Keep floor dust and tyre wear out of a small disc brake on the side of a steered wheel. Its cover mounts on a flat steel face; the datum is the wheel's axis where it meets that face, in mm.

- The brake is Ø128 and stands 41.4 out from the face. Its screw heads, within Ø122, reach 47.4.
- A 4 mm lead leaves the brake's rim straight up, 10 out from the face and 4 from the axis toward 180°, which is on the right as seen from outside, and then turns back over the face's upper edge, which is 93 above the axis there.
- The face has a Ø140 opening about the axis, in which the brake sits, and M4 threads on a Ø168 circle at 30°, 150° and 270°, with 90° up. On the same circle, Ø13 screw heads stand at 0°, 60° and so on.
- When the wheel steers, nothing may pass a radius of 146 about the vertical steering axis, which lies 74 behind the face.
- It must come off for brake service.
- 300 a year, indoors.

This is a shallow cup with a way out for one lead. I mould it in ABS, because nothing in it needs a slide: it all opens toward the mounting face, and such a simple tool is bearable at 300 a year.

The cup has a radius of 70, a depth of 52 and walls of 3 mm, with 1° of draft. Inside, that leaves about 2 mm round the brake and 1.6 beyond its screw heads. The outer edge is rounded by 4. It then sweeps a radius of about 142 as the wheel steers, inside the 146 allowed.

A duct 28 wide runs up to 84 from the axis for the lead. Its end wall has a slot that is open toward the mounting face, so the lead is laid in rather than threaded, and the tool still opens straight. The slot is 6 wide at the face and 13 deep, in line with the lead, and leaves about 60 mm² open round it. One as wide as the duct's inside, about 20, and 32 deep would leave over 600 mm² open to dust.

A rim of radius 74 stays 3.5 clear of the Ø13 screw heads. Three ears reach out between those heads to the M4 threads, with Ø4.5 holes.

CAD program (build123d, mm):

```python
"""Brake cover. Its z = 0 lies on the mounting face, and it reaches toward -z."""

import math
from build123d import *

def polar(radius, angle, centre=(0, 0)):
    return (centre[0] + radius * math.cos(math.radians(angle)), centre[1] + radius * math.sin(math.radians(angle)))


def bearing(a, b):
    return math.degrees(math.atan2(b[1] - a[1], b[0] - a[0]))


def circle_of(pcd, count, first=0, centre=(0, 0)):
    return [polar(pcd / 2, first + 360 * k / count, centre) for k in range(count)]


CLEAR = {3: 3.4, 4: 4.5, 5: 5.5, 6: 6.6, 8: 9}
DRAFT = 1
FLANGE_PCD = 168
COVER_R, COVER_L, COVER_WALL, COVER_NOTCH, COVER_DUCT = 70, 52, 3, 28, 84
COVER_SLOT, COVER_LEAD_X = (6, 13), -4  # the slot's width at the face and its depth; the lead's place, on which it is centred
COVER_SCREWS_AT = circle_of(FLANGE_PCD, 3, 30)
UP, DOWN = (Align.CENTER, Align.CENTER, Align.MIN), (Align.CENTER, Align.CENTER, Align.MAX)


def facing_up(edges):
    face = Face(Wire.combine(edges)[0])
    return face if face.normal_at().Z > 0 else -face


def belt(circles):
    """The face that a belt encloses when it runs anticlockwise round circles (x, y, radius); a negative radius lies outside."""
    normals = [bearing(a, b) - math.degrees(math.acos((a[2] - b[2]) / math.dist(a[:2], b[:2]))) for a, b in zip(circles, circles[1:] + circles[:1])]
    edges = []
    for k, (circle, following) in enumerate(zip(circles, circles[1:] + circles[:1])):
        if circle[2]:
            way = math.copysign(1, circle[2])
            turn = way * (way * (normals[k] - normals[k - 1]) % 360)
            edges.append(Edge.make_three_point_arc(*(polar(circle[2], normals[k - 1] + turn * share, circle) for share in (0, 0.5, 1))))
        edges.append(Edge.make_line(polar(circle[2], normals[k], circle), polar(following[2], normals[k], following)))
    return facing_up(edges)


def hole(d, depth):
    Cylinder(d / 2, depth, align=DOWN, mode=Mode.SUBTRACT)


def cover_body(wall=0):
    """A cup with a duct for the lead."""
    with BuildPart() as body:
        with BuildSketch():
            Circle(COVER_R - wall)
            Rectangle(COVER_NOTCH - 2 * wall, COVER_DUCT - wall, align=UP[1:])
        extrude(amount=COVER_L - wall, dir=(0, 0, -1), taper=DRAFT)
        fillet(body.edges().group_by(Axis.Z)[0], COVER_WALL + 1 - wall)
    return body.part


def cover_outside():
    with BuildPart() as outside:
        add(cover_body())
        with BuildSketch():
            Circle(COVER_R + 4)
            for at in COVER_SCREWS_AT:
                add(belt([(*at, 8), (0, 0, 30)]))
        extrude(amount=-COVER_WALL)
    return outside.part


with BuildPart() as cover:
    add(cover_outside())
    add(cover_body(COVER_WALL), mode=Mode.SUBTRACT)
    with BuildSketch(Plane.XZ.offset(-COVER_R)):
        with Locations((COVER_LEAD_X, 0)):
            Trapezoid(*COVER_SLOT, 90 - 2 * DRAFT, align=UP[1:], rotation=180)
    extrude(amount=COVER_R - COVER_DUCT, mode=Mode.SUBTRACT)
    with Locations(*COVER_SCREWS_AT):
        hole(CLEAR[4], COVER_WALL)

result = cover.part
```
